- A letterbox flap turns on two of these, and each also anchors a closing spring.
- Datum: the flap's end, on the hinge axis.
- Frame lug, 0.8 to 4.8 mm outside the datum: hexagon hole 6.4 mm across flats. The pin goes in through it and must not turn afterwards.
- Cap cheek: 5.8 mm outside, turning with the flap, with a clearance pocket 5.6 mm across and 0.5 mm deep on the axis.
- Flap: 6.4 mm bore, turning on the pin through 180 degrees.
- Spring: 0.9 mm wire; coil from about 12 to 60 mm inside the datum, bore 3.7 mm free and 3.55 mm fully wound. Its fixed leg lies along the axis, 2.5 mm off it, 4 to 12 mm inside.
- The spring must stay on the pin during assembly, and is wound by turning the pin with a screwdriver.
- 40 N across the axis (half of an 80 N pull on the flap at its hinge), 74 N mm of torque; outdoors, never greased; 400,000 a year.

With no grease, acetal is the choice: it slides well on anodised aluminium, and at 400,000 a year it is moulded in one shot. The mould parts along the axis, so every slot follows the pull.

A 6.2 mm hexagon fills the lug and takes the spring's torque. Next comes a 6.1 mm journal, 12 mm long, which sees about 40 / (6.1 x 11.8) = 0.56 MPa. Keyways 1.3 mm deep sink the wire leg below the journal's surface, so the flap turns freely over it.

The mandrel is 3.2 mm thick, clear of the coil even when fully wound. Its tip carries an oval barb, 4.2 mm at the widest, split by a 1.2 mm slot. The two prongs close by about 0.26 mm each as the coil passes, then spring out behind it.

A slot across the hexagon's end takes the screwdriver. The moulding gate sits beside it, facing the cap's pocket.

The model, in FreeCAD:

```python
"""Hinge pin. The hexagon is keyed in the lug, the journal carries the flap, and the split barb keeps the spring on the mandrel. Origin: under the hexagon, on the hinge axis, 0.2 mm outside the flap's end; +X points outward."""

from math import cos, radians, sin, tan
import FreeCAD as App
import Part
from FreeCAD import Vector

LENGTH = 300
PLAY = 0.2  # of the slip fits
RAMP = 15
FLAP_L = 285
CHEEK_T = 1.7
PIN_AF, JOURNAL_D, JOURNAL_L, DRIVE_DEPTH = 6.2, 6.1, 12, 1.5
MANDREL_D, MANDREL_L, BARB_D, BARB_L, KEYWAY_W, KEYWAY_DEPTH = 3.2, 48.5, 4.2, 2.5, 1.1, 1.3
SPLIT_W, SPLIT_L = 1.2, 7.5  # the mandrel ends in two prongs, which close as the coil passes their barb
CAP_W = (LENGTH - FLAP_L) / 2
CAP_ROOM = CAP_W - CHEEK_T
PIN_HEAD_L = CAP_ROOM - 2 * PLAY

tip, lead = -JOURNAL_L - MANDREL_L - BARB_L, BARB_L * tan(radians(RAMP))
mandrel_end = -JOURNAL_L - MANDREL_L

# mandrel, journal and the cone that leads the hexagon into the lug
profile = [
    Vector(mandrel_end, 0, 0),
    Vector(PIN_HEAD_L, 0, 0),
    Vector(PIN_HEAD_L, JOURNAL_D / 2 + PIN_HEAD_L, 0),
    Vector(0, JOURNAL_D / 2, 0),
    Vector(-JOURNAL_L, JOURNAL_D / 2, 0),
    Vector(-JOURNAL_L, MANDREL_D / 2, 0),
    Vector(mandrel_end, MANDREL_D / 2, 0),
]
turned = Part.Face(Part.makePolygon(profile + profile[:1])).revolve(Vector(0, 0, 0), Vector(1, 0, 0), 360)

# the journal and the mandrel pass inside the hexagon's flats
corner_r = PIN_AF / 2 / cos(radians(30))
corners = [
    Vector(tip, corner_r * cos(radians(a)), corner_r * sin(radians(a)))
    for a in range(30, 390, 60)
]
hexagon = Part.Face(Part.makePolygon(corners + corners[:1])).extrude(Vector(PIN_HEAD_L - tip, 0, 0))


def ellipse(x, y_radius, z_radius):
    curve = Part.Ellipse(Vector(x, 0, z_radius), Vector(x, y_radius, 0), Vector(x, 0, 0))
    return Part.Wire(curve.toShape())


# the barb stands out only in the way that the prongs give
barb = Part.makeLoft(
    [
        ellipse(mandrel_end, MANDREL_D / 2, BARB_D / 2),
        ellipse(tip, MANDREL_D / 2 - lead, BARB_D / 2 - lead),
    ],
    True,
)

split_start, split_end = tip - SPLIT_W, tip + SPLIT_L
arc_x = split_end - SPLIT_W / 2
p1 = Vector(arc_x, -MANDREL_D, -SPLIT_W / 2)
p2 = Vector(split_end, -MANDREL_D, 0)
p3 = Vector(arc_x, -MANDREL_D, SPLIT_W / 2)
p4 = Vector(split_start, -MANDREL_D, SPLIT_W / 2)
p5 = Vector(split_start, -MANDREL_D, -SPLIT_W / 2)
outline = Part.Wire([
    Part.Arc(p1, p2, p3).toShape(),
    Part.LineSegment(p3, p4).toShape(),
    Part.LineSegment(p4, p5).toShape(),
    Part.LineSegment(p5, p1).toShape(),
])
split = Part.Face(outline).extrude(Vector(0, 2 * MANDREL_D, 0))

# either keyway takes the spring's leg, below the journal's face
keyways = [
    Part.makeBox(
        PIN_HEAD_L + JOURNAL_L, 2 * KEYWAY_DEPTH, KEYWAY_W,
        Vector(-JOURNAL_L, y - KEYWAY_DEPTH, -KEYWAY_W / 2),
    )
    for y in (-PIN_AF / 2, PIN_AF / 2)
]

# a screwdriver winds the spring by this slot, which stands level when the wind-up is right
drive = Part.makeBox(
    DRIVE_DEPTH, PIN_AF, KEYWAY_W,
    Vector(PIN_HEAD_L - DRIVE_DEPTH, -PIN_AF / 2, -KEYWAY_W / 2),
)

pin = turned.common(hexagon)
for keyway in keyways:
    pin = pin.cut(keyway)
pin = pin.cut(drive).removeSplitter()
pin = pin.fuse(barb).cut(split)

result = pin
Part.show(result)
```
